- Carries a glass code disc on the rear stub of a motor shaft and turns in the encoder's own two bearings, at up to 5000 rpm.
- Datum: the shaft's shoulder; depths run back from it.
- Stub: 9.98 mm across, 8.5 long, with an M4 thread in its end.
- Bearings: bore 15, each 5 wide, from 1.8 to 11.8 deep. Their inner rings are 17.9 mm outside. They are bonded, because a press fit would raise their light preload.
- Disc: bore 12, 1 mm thick, front face 14.8 deep. A shim of 0.1 to 0.5 mm in front of it sets the reading gap. The tracks are centred under a camera to 0.003 mm, then the disc is bonded.
- A circuit board begins 17 deep; nothing may touch it.
- No rust or flakes near the glass. 20,000 a year.

Run-out matters most here, so the hub is turned from bar, with bore, bearing seat and shoulder in one chucking. Stainless 303 cuts cleanly and needs no coating that could flake onto the disc.

The bearing seat is 14.98 mm, which leaves 0.02 mm for adhesive. The rings stop at a shoulder of 17.5 mm, narrower than the inner ring, so it cannot rub on seal or outer ring. Behind it a 22 mm flange gives shim and disc a flat seat 14.5 mm deep.

The disc's pilot is 11.7 mm in a 12 mm bore: the play is there to let the disc be moved until its tracks run true. It is 1.6 mm high, enough for the disc and the thickest shim.

The bore is 9 mm deep, so the hub meets the shaft's shoulder before the stub reaches the bottom. An M4 screw clamps through a 2.5 mm web. Its head lies in an 8 mm pocket, below the hub's end, which stops 0.9 mm short of the board.

The model, in CadQuery:

```python
"""Encoder hub."""

import cadquery as cq

X_HUB = -124.5  # seat of the encoder hub
X_PAIR = -126.3  # front face of the encoder's own bearings
CLEAR = {2.5: 2.9, 3: 3.4, 4: 4.5}  # clearance holes by thread
ENCODER_BEARING = (15, 24, 5, 17.9, 2.4)  # 6802, two as a matched pair with a light preload; both rings are bonded, since a press fit would raise it
STUB_D = 10
HUB_BORE_DEEP, HUB_WEB, HUB_POCKET_D, HUB_CHAMFER = 9, 2.5, 8, 0.3
HUB_SHOULDER_D, HUB_SHOULDER_T, HUB_FLANGE_D, HUB_FLANGE_T, HUB_PILOT_HIGH = 17.5, 0.7, 22, 2, 1.6
DISC_BORE = 12
DISC_PLAY = 0.3  # room to centre the tracks within 0.003 as the hub turns in its bearings; the disc is then bonded
X_PAIR_BACK = X_PAIR - 2 * ENCODER_BEARING[2]
BOND_PLAY = 0.02

HUB_SHOULDER_AT = X_PAIR_BACK - X_HUB
HUB_FLANGE_AT = HUB_SHOULDER_AT - HUB_SHOULDER_T
HUB_SEAT = HUB_FLANGE_AT - HUB_FLANGE_T
HUB_END = HUB_SEAT - HUB_PILOT_HIGH
HUB_POCKET_AT = -HUB_BORE_DEEP - HUB_WEB
HUB_D, HUB_PILOT_D = ENCODER_BEARING[0] - BOND_PLAY, DISC_BORE - DISC_PLAY

bore, journal, shoulder, pilot, c = STUB_D / 2, HUB_D / 2, HUB_SHOULDER_D / 2, HUB_PILOT_D / 2, HUB_CHAMFER
hub = (
    cq.Workplane("XZ")
    .polyline([(bore + c, 0), (journal - c, 0), (journal, -c), (journal, HUB_SHOULDER_AT), (shoulder, HUB_SHOULDER_AT), (shoulder, HUB_FLANGE_AT),
               (HUB_FLANGE_D / 2, HUB_FLANGE_AT), (HUB_FLANGE_D / 2, HUB_SEAT), (pilot, HUB_SEAT), (pilot, HUB_END + c), (pilot - c, HUB_END),
               (HUB_POCKET_D / 2, HUB_END), (HUB_POCKET_D / 2, HUB_POCKET_AT), (CLEAR[4] / 2, HUB_POCKET_AT), (CLEAR[4] / 2, -HUB_BORE_DEEP),
               (bore, -HUB_BORE_DEEP), (bore, -c)])
    .close()
    .revolve(360, (0, 0, 0), (0, 1, 0))
)

result = hub
```
